The washable front half of a robot vacuum's filter cassette, lifted out by hand. Datum: middle of the cassette's lower front edge when home; y rearward, z up.
- Slot in the bin: 148.4 mm wide at its foot, from y −1.35 to 12.3, open at the top. The bin's cover ends at z 61.5.
- At the foot, wedges at x ±18 and ±55 push the cassette back by 1.3 mm at the end of its way down. The head needs the same push, from the cover's edge at y −1.35.
- Behind it a second frame plugs in, with a flange starting at y 8.8 and a spigot for a pocket 144 x 57.5 mm. Owners pull the two apart.
- It holds a glued 0.3 mm mesh and a loose 2 mm sponge.
- A finger well, 30 mm wide and 12 deep, lies in front of the head.
- The cover's edge has a gap 28.6 mm wide in the middle, open to the well, and a notch from x 33.4 to 35.6 that reaches y −5.45.
- It must not go in back to front.
- A clogged filter sees 1,600 Pa.
- 50,000 a year.

A clogged filter loads the cassette with 1,600 Pa x 144 x 57.5 mm = 13 N, spread over its whole face. A light ABS basket with 2 mm walls is enough. It also stands washing.

The basket is 148 x 61.5 mm and 8.8 mm deep, open at the back. Its front is a 1.4 mm grid with eight windows of 32 x 22.8 mm, which supports the mesh and leaves most of the face open.

The bin's wedges press only the foot. A brow along the head, 1.3 mm proud with a slope below it, meets the cover's edge and presses the top home by the same amount.

A tab, 28 mm wide and 12 long, reaches out over the finger well for lifting. One rib, 4 mm high, stands on a grid bar at one side; with a matching notch in the cover only, the cassette can't go in reversed. Notches at both ends of the back let a fingernail part the two frames.

The mould opens front to back, with no slides.

The model, in CadQuery:

```python
"""Filter frame. The washable basket with the screen; the sponge lies loose in it, and the HEPA frame plugs into its back.

The origin is the robot's: the brief's datum lies at (0, 63.6, 10) here, with the axes the same way round.
"""

import cadquery as cq

WALL = 2.0
DRAFT = 0.5
UNDER = 8.0
FLOOR = UNDER + WALL
BIN_TOP = 69.5
FILTER_X = 74.0
FILTER_Y = (63.6, 73.6)
FILTER_GRID = 1.4
FILTER_FLANGE = 1.2
WEDGE_RISE = 1.3
WEDGE_RUN = 5.0
WEDGE_FLAT = 1.5
WINDOW_PITCH, KEY_RIB, PULL_TAB = (34.5, 25.5), (1.6, 4.0), (28.0, 12.0)  # the rib lets the filter in one way round only


def oblong(x0, x1, y0, y1, r=0.0):
    s = cq.Sketch().push([((x0 + x1) / 2, (y0 + y1) / 2)]).rect(x1 - x0, y1 - y0).reset()
    return s.vertices().fillet(r).reset() if r else s


def filter_pocket(by=0.0):
    return oblong(-FILTER_X + WALL - by, FILTER_X - WALL + by, FLOOR + WALL - by, BIN_TOP + by, 1)


front, back, top, middle = FILTER_Y[0], FILTER_Y[1] - FILTER_FLANGE, BIN_TOP + WALL, (FLOOR + BIN_TOP + WALL) / 2

brow = (
    cq.Workplane("YZ")
    .polyline([
        (front + 0.5, top - 0.1),
        (front - WEDGE_RISE, top - 0.1),
        (front - WEDGE_RISE, top - WEDGE_FLAT),
        (front, top - WEDGE_FLAT - WEDGE_RUN),
        (front + 0.5, top - WEDGE_FLAT - WEDGE_RUN),
    ])
    .close()
    .extrude(FILTER_X - 1.2, both=True)
)
windows = (
    cq.Workplane("XZ", origin=(0, back, middle))
    .rarray(*WINDOW_PITCH, 4, 2)
    .rect(WINDOW_PITCH[0] - 2.5, WINDOW_PITCH[1] - 2.7)
    .extrude(back - front)
    .edges("|Y")
    .fillet(2)
)
pull_tab = (
    cq.Workplane("XZ", origin=(0, front, 0))
    .placeSketch(oblong(-PULL_TAB[0] / 2, PULL_TAB[0] / 2, BIN_TOP + 0.05, top - 0.1, 0.5))
    .extrude(PULL_TAB[1], taper=DRAFT)
)
key_rib = (
    cq.Workplane("XZ", origin=(WINDOW_PITCH[0], front, middle))
    .rect(KEY_RIB[0], top - FLOOR - 0.4)
    .extrude(KEY_RIB[1], taper=2 * DRAFT)  # shallow walls take twice the draft
)
pocket = (
    cq.Workplane("XZ", origin=(0, back, 0))
    .placeSketch(filter_pocket())
    .extrude(back - front - FILTER_GRID, taper=DRAFT)
)
notches = (
    cq.Workplane("XZ", origin=(0, back, middle))
    .pushPoints([(-FILTER_X + 1.5, 0), (FILTER_X - 1.5, 0)])
    .rect(5, 18)
    .extrude(2.5)
)

frame = (
    cq.Workplane("XZ", origin=(0, back, 0))
    .placeSketch(filter_pocket(WALL))
    .extrude(back - front, taper=DRAFT)
    .union(brow)  # wedges against the cover's slot
    .union(pull_tab)
    .union(key_rib)
    .cut(pocket)
    .cut(windows)
    .cut(notches)  # nail notches under the HEPA frame's flange
)

result = frame
```
